On the roller of a robot vacuum, this part beats dirt out of carpet and wipes it off hard floors. The ABS core offers a V-shaped channel 144 mm long that swings 5 mm to each side of a straight line. It is 4.4 mm wide, its floor is 9.8 mm from the roller's axis and its rails end at 12 mm. A hard floor lies 18.7 mm from the axis, and the housing's inner wall 20.5 mm. Two fixed wires, 1 mm thick, cross under the roller 22 mm to either side of its middle; their near sides pass 14.9 mm from the axis. The roller turns at 1,280 rpm, and a jam can put 0.15 N m on one blade. Each roller carries two, so 100,000 are needed a year.

It has to bend at every turn and never come loose, so I mould it in TPE straight into the core's channel. The foot fills the channel, 4.4 mm wide and 2.2 mm high, and the closed ends and rails take the drag along with the bond.

The blade is 1.6 mm thick and reaches a radius of 19 mm. That is 0.3 mm into a hard floor, enough to wipe, and 1.5 mm short of the housing. It stands free for 7 mm. If a jam puts the whole 0.15 N m on one tip, that is 7.9 N, or about 0.9 MPa at the root if the whole length shares it.

Notches 3 mm wide let the wires pass. They go down to a radius of 14 mm, which leaves 0.9 mm under each wire. The V makes the blade meet the floor little by little, not along its whole length at once. The rails give the mould a clean edge to close on.

CAD program (CadQuery, mm):

```python
"""Roller blade. A second shot, moulded into its channel of the core."""

import cadquery as cq

ROLLER_R = 19.5
CORE_R = 12
ROLLER_X = (-71.5, 76)
CHEVRON = 5
SEAT_R = 9.8
FLANGE_R = 14
STRIP_FOOT = 4.4
WIRE_X = (-20, 24)

ROLLER_MID = sum(ROLLER_X) / 2


def chevron(width, height, inset=1.7):
    x0, x1 = ROLLER_X[0] + inset, ROLLER_X[1] - inset
    line = [(x0, -CHEVRON), (ROLLER_MID, CHEVRON), (x1, -CHEVRON)]
    points = [(x, y - width / 2) for x, y in line] + [(x, y + width / 2) for x, y in line[::-1]]
    return cq.Workplane("XY").polyline(points).close().extrude(height)


def tube(inner, outer, x0=-100, x1=100):
    return cq.Workplane("YZ", origin=(x0, 0, 0)).circle(outer).circle(inner).extrude(x1 - x0)


strip_foot = chevron(STRIP_FOOT, 30).intersect(tube(SEAT_R, CORE_R))

blade = chevron(1.6, 30).intersect(tube(SEAT_R + 0.5, ROLLER_R - 0.5)).union(strip_foot)
for x in WIRE_X:
    blade = blade.cut(tube(FLANGE_R, 30, x - 1.5, x + 1.5))

result = blade
```
